- The seat of the fuse hatch in a battery cabinet's side, and the edge of the window through which the fuse is changed.
- Datum: the hatch's middle, X to the rear, Y up.
- Side sheet: 1.5 mm, with an opening 100.4 x 50.4. This part lies behind it.
- Hatch: 98 x 48, four M3 screws at (±38, 17.5) and (±41, -17.5), tightened to 0.6 Nm. It has to be earthed through this part.
- Gasket: 1.5 mm foam, to be squeezed to 1.0 however hard the screws are turned. It needs a band 5 mm wide.
- Strip fuse: 69 long, 25 high with its puller, on M8 nuts at X ±25.4. A socket of 19 mm must go over them.
- Insulating sleeve: lines the window, 1.4 mm thick with 0.2 mm of play.
- Room: 116 mm between the fuse holder's legs, and 35 mm from the datum up to the sloping panel.
- IP65. 10,000 a year.

The hatch needs a stop, or each fitter would squeeze the foam differently. So a dimple 1 mm high is pressed at every screw, and the hatch lands on it. Its top is kept free of paint and earths the hatch. At 0.6 Nm an M3 pulls with about 0.6 / (0.2 x 0.003) = 1,000 N. The dimple's ring, 8.4 mm outside and 4.5 inside at the hatch's hole, has 40 mm², so it bears only 25 MPa.

The window is 88 x 38 mm, as large as the gasket's 5 mm band allows. Only round the screws does the frame reach in, with lugs of 10.5 mm radius. With the sleeve in place 11.3 mm stays free round each fuse nut's axis, and the 19 mm socket needs 9.5.

The gasket sets the lugs' radius. The dimple's foot takes 5.2 mm of it and the foam's play round it 0.3, which leaves the band its 5 mm. Lugs of 8.5 mm would leave only 3.

With the upper screws at X ±38, lugs of this size would bring the sleeve 0.3 mm into the way of the fuse's rounded corners (5 mm radius, on blades 16 mm wide). So this frame has the upper screws at X ±41, where the fuse passes the sleeve with 1.4 mm to spare. The hatch's designer is asked to move its upper screws out by 3 mm to match, and the designers of the gasket and the sleeve to take over the new places and the 10.5 mm lugs.

Outside, the frame measures 112 x 62 mm. It overlaps the side sheet by 5.8 mm all round for the weld and passes between the holder's legs. A progressive die makes it from 2 mm DC01, with 4.2 mm holes for press-in nuts.

CAD program (OpenSCAD, mm):

```openscad
// Hatch frame. The hatch lands on a bare dimple at each screw, which sets the gasket's squeeze and earths it.

$fn = 96;

CLINCH_HOLE = 4.2;  // M3
HEAVY_SHEET = 2;
HATCH_R = 3;
HATCH_SCREWS = [[-41, 17.5], [41, 17.5], [-41, -17.5], [41, -17.5]];  // far enough out for the fuse to pass
HATCH_WINDOW = [88, 38];
HATCH_LUG = 10.5;  // dimple's foot 5.2, the foam's play 0.3 and its band 5
HATCH_FRAME = [112, 62, 4];  // length, width, corner radius
HATCH_SQUEEZED = 1;
HATCH_DIMPLE = 8.4;
eps = 0.01;

module at_screws() {
    for (p = HATCH_SCREWS) translate(p) children();
}

module rectangle_rounded(length, width, r) {
    offset(r = r) square([length - 2 * r, width - 2 * r], center = true);
}

// As large as the hatch's gasket allows, with a lug round each screw.
module hatch_window() {
    r = HATCH_R + 1;
    offset(r = r) offset(delta = -r)
        difference() {
            square(HATCH_WINDOW, center = true);
            at_screws() circle(HATCH_LUG);
        }
}

// The cone runs on by eps below z = 0.
module dimple() {
    translate([0, 0, -eps])
        cylinder(
            h = HATCH_SQUEEZED + eps,
            r1 = HATCH_DIMPLE / 2 + HATCH_SQUEEZED + eps,
            r2 = HATCH_DIMPLE / 2
        );
}

module seat() {
    difference() {
        union() {
            linear_extrude(HEAVY_SHEET)
                difference() {
                    rectangle_rounded(HATCH_FRAME[0], HATCH_FRAME[1], HATCH_FRAME[2]);
                    hatch_window();
                }
            at_screws() translate([0, 0, HEAVY_SHEET]) dimple();
        }
        at_screws() {
            dimple();
            translate([0, 0, -eps])
                cylinder(h = HEAVY_SHEET + HATCH_SQUEEZED + 2 * eps, d = CLINCH_HOLE);
        }
    }
}

seat();
```
